A robot's steel column, Ø410 mm with a 5 mm wall, needs a frame at its back that carries the connector panel and lets the wiring through; 100 are needed a year. Measured from the column's axis and the floor, the panel's inner face stands 226 mm out and its centre 130 mm up. The panel is 200 × 120 mm with 12 mm corners and is held by six M5 × 12 screws, at 0 and ±80 mm across and ±55 mm up and down; it is 4 mm thick. Parts on its back reach 78 mm to either side of the centre and 46 mm above or below it. Plugs are pushed and pulled by hand, in a workshop with coolant mist.

The frame has the same section all along, so I saw it from 200 × 120 × 10 hot-finished hollow section in S235, which welds straight into the column. Its corners are rounded to about 15 mm outside and 10 mm inside, not to the 12 and 2 mm drawn. The panel's corners therefore stand out by about 1 mm; the threads keep their steel, and the parts on the panel's back still clear.

The 10 mm wall comes from the screws. Their rows lie 55 mm from the centre, which is the middle of a wall that runs from 50 to 60 mm, so 2.5 mm of steel stays on either side of each M5 thread. The opening left is 180 × 100 mm and clears the parts on the panel's back.

The length is 56 mm. From the panel's face at 226 mm it reaches in to 170 mm. At the box's sides, 100 mm off centre, the column's inner wall lies at √(200² − 100²) = 173 mm, so the box passes right through the wall even there.

The outer face is milled flat, and six blind holes are tapped in it, with 10 mm of thread for the 8 mm of screw that enters.

The part in OpenSCAD (millimetres):

```openscad
// Connector box. The origin is the middle of the face that the panel lies on; z points out, away from the column, and y down.

$fn = 96;
eps = 0.2;

PITCH = 0.8;  // M5
BOX_W = 200;
BOX_H = 120;
BOX_WALL = 10;
BOX_R = 12;
BOX_LENGTH = 56;
PANEL_T = 4;
PANEL_BOLTS = [for (y = [-55, 55], x = [-80, 0, 80]) [x, y]];
BOLT_D = 5;
BOLT_LENGTH = 12;

thread = ceil(BOLT_LENGTH - PANEL_T + 2 * PITCH);
depth = ceil(thread + 2 * PITCH);

// A thread is drawn plain, at its major diameter.
module tapped_hole(d, pitch, thread, depth) {
    drill = d - pitch;
    rotate_extrude()
        polygon([
            [0, eps],
            [d / 2, eps],
            [d / 2, -thread],
            [drill / 2, -thread],
            [drill / 2, -depth],
            [0, -depth - 0.18 * drill]
        ]);
}

module panel_outline(inset = 0) {
    offset(r = BOX_R - inset)
        square([BOX_W - 2 * BOX_R, BOX_H - 2 * BOX_R], center = true);
}

difference() {
    translate([0, 0, -BOX_LENGTH])
        linear_extrude(BOX_LENGTH)
            panel_outline();

    translate([0, 0, -BOX_LENGTH - eps])
        linear_extrude(BOX_LENGTH + 2 * eps)
            panel_outline(BOX_WALL);

    for (p = PANEL_BOLTS)
        translate(p)
            tapped_hole(BOLT_D, PITCH, thread, depth);
}
```
